On a filling machine, an air cylinder's rod moves a nozzle up and down through this horizontal part. Take the rod's axis as datum: a coupler tapped M8 stands on top there; an upright plate, 130 mm wide and 4 mm thick, is welded underneath from 9 to 13 mm forward; the nozzle's axis is 78 mm forward. Behind the upright plate the free width is 65 mm, and only 48 mm from 15 mm behind the rod's axis on. The nozzle's body is 38 mm across, with a 126 x 64 mm flange that rests on top and is screwed down with M6 at 52 mm to each side, and a clamp joint over 50 mm wide below; it must go in and out in one piece. The rod pulls with up to 175 N. Wet surroundings; forty needed yearly.

The nozzle has a flange above and a wide clamp below, so it can't drop through a closed hole. The deck therefore has a slot open to the front, 46 mm wide, which clears the 38 mm body by 4 mm on each side and ends in a half circle about the nozzle's axis. The rounded corners at its mouth help to guide the nozzle in.

It is a 6 mm plate of stainless 304, laser-cut, 130 mm wide like the upright plate and 105 mm deep. Two M6 threads, 52 mm either side, hold the flange, so no nuts hang underneath.

At the back a round-ended tongue, 30 mm wide, reaches to the rod and ends 15 mm behind its axis, where the free width narrows. A 9 mm hole lets an M8 screw find the coupler without forcing the rod sideways. At the upright plate's rear face the tongue sees 175 x 9 N·mm on 180 mm³, about 9 MPa.

The model, in FreeCAD:

```python
"""Slide deck. The nozzle slides into the slot at the front; the tongue at the back takes the dive rod.
The rod's axis is at x = 0, y = DIVE_Y; forward is -y, and the underside is z = 0."""

import FreeCAD as App
import Part
from FreeCAD import Vector

SIDES = (-1, 1)
CLEAR = {4: 4.5, 5: 5.5, 6: 6.6, 8: 9}  # clearance holes
SLIM = 40
NOZZLE_Y = -146  # the nozzle's axis
RAIL_SEAT = 1
BLOCK_H = 24
CARRIAGE_T = 10
DIVE_Y = -68
CARRIAGE_BACK = RAIL_SEAT - SLIM / 2 - BLOCK_H
CARRIAGE_FACE = CARRIAGE_BACK - CARRIAGE_T
SLIDE_W = 130
DECK_T = 6
DECK_FRONT = -182
DECK_SLOT = 46
FLANGE_SCREW_X = 52
SLIDE_BACK = CARRIAGE_FACE - BLOCK_H


def hole(d, depth, *starts):
    """Cylinders to cut, one up from each start."""
    return [Part.makeCylinder(d / 2, depth, Vector(*p)) for p in starts]


side = SLIDE_W / 2
slot_r = DECK_SLOT / 2
tongue_r = 30 / 2

left = Part.makePolygon([
    Vector(-tongue_r, DIVE_Y, 0),
    Vector(-tongue_r, SLIDE_BACK, 0),
    Vector(-side, SLIDE_BACK, 0),
    Vector(-side, DECK_FRONT, 0),
    Vector(-slot_r, DECK_FRONT, 0),
    Vector(-slot_r, NOZZLE_Y, 0),
])
slot_end = Part.Arc(
    Vector(-slot_r, NOZZLE_Y, 0), Vector(0, NOZZLE_Y + slot_r, 0), Vector(slot_r, NOZZLE_Y, 0)
).toShape()
right = Part.makePolygon([
    Vector(slot_r, NOZZLE_Y, 0),
    Vector(slot_r, DECK_FRONT, 0),
    Vector(side, DECK_FRONT, 0),
    Vector(side, SLIDE_BACK, 0),
    Vector(tongue_r, SLIDE_BACK, 0),
    Vector(tongue_r, DIVE_Y, 0),
])
tongue_end = Part.Arc(
    Vector(tongue_r, DIVE_Y, 0), Vector(0, DIVE_Y + tongue_r, 0), Vector(-tongue_r, DIVE_Y, 0)
).toShape()

outline = Part.Wire(left.Edges + [slot_end] + right.Edges + [tongue_end])
deck = Part.Face(outline).extrude(Vector(0, 0, DECK_T))

# the upright edges at the front, outside and at the slot's mouth
front = [
    e for e in deck.Edges
    if abs(e.CenterOfMass.y - DECK_FRONT) < 0.01 and abs(e.BoundBox.ZLength - DECK_T) < 0.01
]
deck = deck.makeFillet(5, front)

holes = hole(CLEAR[8], DECK_T, (0, DIVE_Y, 0))
holes += hole(6, DECK_T, *[(s * FLANGE_SCREW_X, NOZZLE_Y, 0) for s in SIDES])
deck = deck.cut(holes)

result = deck
Part.show(result)
```
